- Two temperature probes need a parking place on the left wall of a distillation chamber. One rack carries them, and a second, identical one 77 mm lower keeps their stems upright.
- Datum: wall face (x 0, pointing into the chamber), top of the rack's shelf (z 0), middle of its length (y 0).
- The wall takes two M3 screws at y ±23, z −15.
- Stems are 3 mm thick and hang at x 14.5, y 18 and y −14. One probe rests on a handle 6.4 mm across, the other on a stopper 12.6 mm across at its foot.
- The operator hooks them in from the chamber side with one hand. A knock must not slide them out.
- Probes weigh about 25 g at most, and can come straight from oil at 400 °C.
- 120 a year.

Hot stems rule out plastic and paint, so the rack is bare 304 steel, 1.5 mm thick. The weight is trivial; the thickness is for handling. It is cut by laser, folded twice and tumbled, which takes the sharp edges off a part that hands reach for.

The shape is an angle 66 mm long. A 22 mm leg lies on the wall with two 3.4 mm holes, and the shelf reaches out 27 mm. Two slots open toward the chamber and end at x 14.5, where the stems hang. They are 3.5 mm wide: free on the 3 mm stem, while the 6.4 mm handle still bears about 1.4 mm on each side.

The shelf's front edge turns up 7 mm. A knocked probe meets this lip with its handle or stopper, and has to be lifted to come out. The slots run through the lip, so the stem itself passes. On the lower rack the same slots simply guide the stems.

CAD program (build123d, mm):

```python
"""Probe rack. An angle on the left wall, about its shelf's top, with a lip and a slot for each probe."""

import math
from build123d import *

X = Vector(1, 0, 0)
Z = Vector(0, 0, 1)
SIDES = (-1, 1)
CLEAR = {3: 3.4, 4: 4.5, 5: 5.5, 6: 6.6, 10: 11}
T = 1.5
LEFT = -285
WALL_X = LEFT + T
RACK_Z, RACK_Y, RACK_L, RACK_REACH, RACK_LEG, RACK_SCREWS = (696, 619), 172, 66, 27, 22, 46
PROBES_AT = ((-269, 190), (-269, 158))
PROBE_D = 3


def at(point, way=Z, x=None):
    return Location(Plane(point, x_dir=x, z_dir=way))


RACK_BOLTS = [(RACK_Y + s * RACK_SCREWS / 2, z - RACK_LEG + 7) for z in RACK_Z for s in SIDES]
LOW = (Align.CENTER, Align.CENTER, Align.MIN)
CUT = Mode.SUBTRACT


def drill(points, way, d, depth):
    with Locations(*[at(p, way) for p in points]):
        Cylinder(d / 2, depth, align=LOW, mode=CUT)


def outline(points, close=False, size=2):
    """Lines through points; a value after a point's coordinates rounds that corner."""
    spots, edges, count = [Vector(p[:size]) for p in points], [], len(points)
    turns = []
    for k, p in enumerate(spots):
        if len(points[k]) == size:
            turns.append((p, None, p))
            continue
        back, on = (spots[k - 1] - p).normalized(), (spots[(k + 1) % count] - p).normalized()
        half, r = math.radians(back.get_angle(on)) / 2, points[k][size]
        turns.append((p + back * (r / math.tan(half)), p + (back + on).normalized() * (r / math.sin(half) - r), p + on * (r / math.tan(half))))
    for k, (start, crown, end) in enumerate(turns):
        if crown is not None:
            edges.append(Edge.make_three_point_arc(start, crown, end))
        if (close or k + 1 < count) and (turns[(k + 1) % count][0] - end).length > 1e-6:
            edges.append(Edge.make_line(end, turns[(k + 1) % count][0]))
    return Wire(edges)


def prism(plane, points, height, mode=Mode.ADD):
    extrude(plane * Face(outline(points, close=True)), height, dir=plane.z_dir, mode=mode)


def beside(points, distance):
    """The line through points, moved to its left, with its corners' radii."""
    spots, moved = [Vector(p[:2]) for p in points], []
    ways = [(b - a).normalized() for a, b in zip(spots, spots[1:])]
    for k, p in enumerate(spots):
        come, go = ways[max(k - 1, 0)], ways[min(k, len(ways) - 1)]
        q = p + Z.cross(come + go) * (distance / (1 + come.dot(go)))
        moved.append((q.X, q.Y, *[r - math.copysign(1, come.cross(go).Z) * distance for r in points[k][2:]]))
    return moved


def strip(plane, points, t, width):
    """Sheet bent along its middle line, to an inside radius of one thickness where no other is given."""
    line = [points[0], *[(*p, 1.5 * t)[:3] for p in points[1:-1]], points[-1]]
    prism(plane, beside(line, t / 2) + beside(line, -t / 2)[::-1], width)


h = T / 2
with BuildPart() as rack:
    strip(Plane.XZ.offset(-RACK_L / 2), [(h, -RACK_LEG), (h, -h), (RACK_REACH - h, -h), (RACK_REACH - h, 7)], T, RACK_L)
    with BuildSketch(Plane.XY.offset(-T)):
        with Locations(*[(x - WALL_X + RACK_REACH / 2, y - RACK_Y) for x, y in PROBES_AT]):
            SlotCenterToCenter(RACK_REACH, PROBE_D + 0.5)
    extrude(amount=RACK_LEG, mode=CUT)
    drill([(0, y - RACK_Y, z - RACK_Z[0]) for y, z in RACK_BOLTS[:2]], X, CLEAR[3], T)

result = rack.part
```
